- The hand-turned half of a levelling foot: it screws up and down under a table and rests on a swivel plate that stays still.
- Datum: the swivel plate's face on the pad below it, on the axis, sizes upward with the foot at its lowest.
- Swivel plate: 42 mm across, top at 2.5 mm, with a raised ring of 15 to 18 mm diameter up to 3.0 mm, which carries the load. Its 10 mm stem has two snap barbs reaching 5.75 mm from the axis, undersides at 9.3 mm.
- Fixed part above: flange underside at 24.5 mm; M28 x 1.5 male boss down to 6.0 mm, with a 22 mm bore; skirt at least 50 mm inside, down to 11 mm.
- Two lugs in the skirt, tips 23.9 mm from the axis, upper faces at 13 mm, must stop the foot after 10 mm of travel.
- Load 107 N while being turned; 2 N m against a stop.
- A hex key passes up the axis.
- 4,000 a year.

Fingers need a smooth grip that still fits inside the skirt. The outside is 46 mm at the bottom and widens with 1 degree of draft. At friction 0.3 the turn takes about 0.8 N m, a pinch of some 17 N of rim force on each side.

It is moulded in ABS on an unscrewing core. The hub, 33.5 mm across, carries the M28 x 1.5 thread and stops 0.5 mm short of the flange, so the rim lands first.

That rim is 49 mm across and 1.5 mm thick. It must spring past the lugs once, by 0.6 mm, and then catch on them. The six ribs between hub and wall are therefore only 4 mm high, which leaves the upper 15 mm of the wall free to flex.

Underneath, a recess of 43 x 3 mm takes the swivel plate with 0.5 mm to spare all round. A bush with a 10.3 mm bore guides the stem. Its top is at 9.0 mm, so the barbs hold with 0.3 mm of play.

CAD program (CadQuery, mm):

```python
"""Pad holder. Ribbed cup with a threaded hub and a bush for the seat, turned by hand to level; its lower edge is z = 0."""

import cadquery as cq

FOOT_H = 39
WALL, DRAFT, EDGE_R, ROOT_R = 2.5, 1, 0.8, 0.5  # of the mouldings
FLANGE_T = WALL
THREAD_D = 28
LEAD_IN = 1
RIM_D, RIM_T = 49, 1.5  # the holder's rim, which runs between the body's flange and its lugs
PAD_T = 12
SEAT_T = WALL
THRUST_H = 0.5
STEM_D = 10
STEM_PLAY = 0.3
HOLDER_D = 46
HOLDER_H = FOOT_H - FLANGE_T - PAD_T  # its rim stops on the flange at the lowest setting
RECESS_D, RECESS_H = 43, SEAT_T + THRUST_H  # takes the seat
BUSH_D, BUSH_BORE, BUSH_L = 14, STEM_D + STEM_PLAY, 6
HUB_D, HUB_H = 33.5, 24
RIBS, RIB_T, RIB_H = 6, 1.2, 4  # low, so that the rim can spring past the lugs


def circles_at(body, z):
    """The round edges at one height, from the axis outward."""
    return body.edges("%CIRCLE").filter(lambda e: abs(e.Center().z - z) < 0.01).sort(lambda e: e.radius())


def at_rib_root(edge):
    """Whether an edge is where a rib meets the floor, the hub or the wall."""
    z = edge.Center().z
    if edge.geomType() == "LINE":
        return abs(z - floor_z) < 0.01
    if edge.geomType() == "CIRCLE":
        return abs(z - floor_z - RIB_H) < 0.01
    return True  # the only other curves are those up the ribs' ends


floor_z = RECESS_H + WALL
floor = cq.Workplane("XY", origin=(0, 0, floor_z))

holder = (
    cq.Workplane("XY")
    .circle(HOLDER_D / 2)
    .extrude(HOLDER_H, taper=-DRAFT)
    .union(cq.Workplane("XY", origin=(0, 0, HOLDER_H)).circle(RIM_D / 2).extrude(-RIM_T))
    .cut(floor.circle(HOLDER_D / 2 - WALL).extrude(HOLDER_H, taper=-DRAFT))
    .union(floor.circle(HUB_D / 2).extrude(HUB_H - floor_z, taper=DRAFT))
    .cut(floor.circle(THREAD_D / 2).extrude(HUB_H))
    .union(floor.circle(BUSH_D / 2).extrude(BUSH_L - WALL, taper=DRAFT))
)
holder = circles_at(holder, 0).add(circles_at(holder, floor_z)).fillet(EDGE_R)
holder = circles_at(holder, HUB_H)[0].chamfer(LEAD_IN)

ribs = (
    floor.polarArray((HOLDER_D + HUB_D - 2 * WALL) / 4, 0, 360, RIBS)
    .rect((HOLDER_D - HUB_D) / 2, RIB_T)
    .extrude(RIB_H, taper=DRAFT)
)
holder = holder.union(ribs)
holder = holder.edges().filter(at_rib_root).fillet(ROOT_R)

holder = holder.cut(cq.Workplane("XY").circle(RECESS_D / 2).extrude(RECESS_H))
holder = holder.cut(cq.Workplane("XY").circle(BUSH_BORE / 2).extrude(HOLDER_H))
holder = circles_at(holder, RECESS_H).fillet(ROOT_R)

result = holder
```
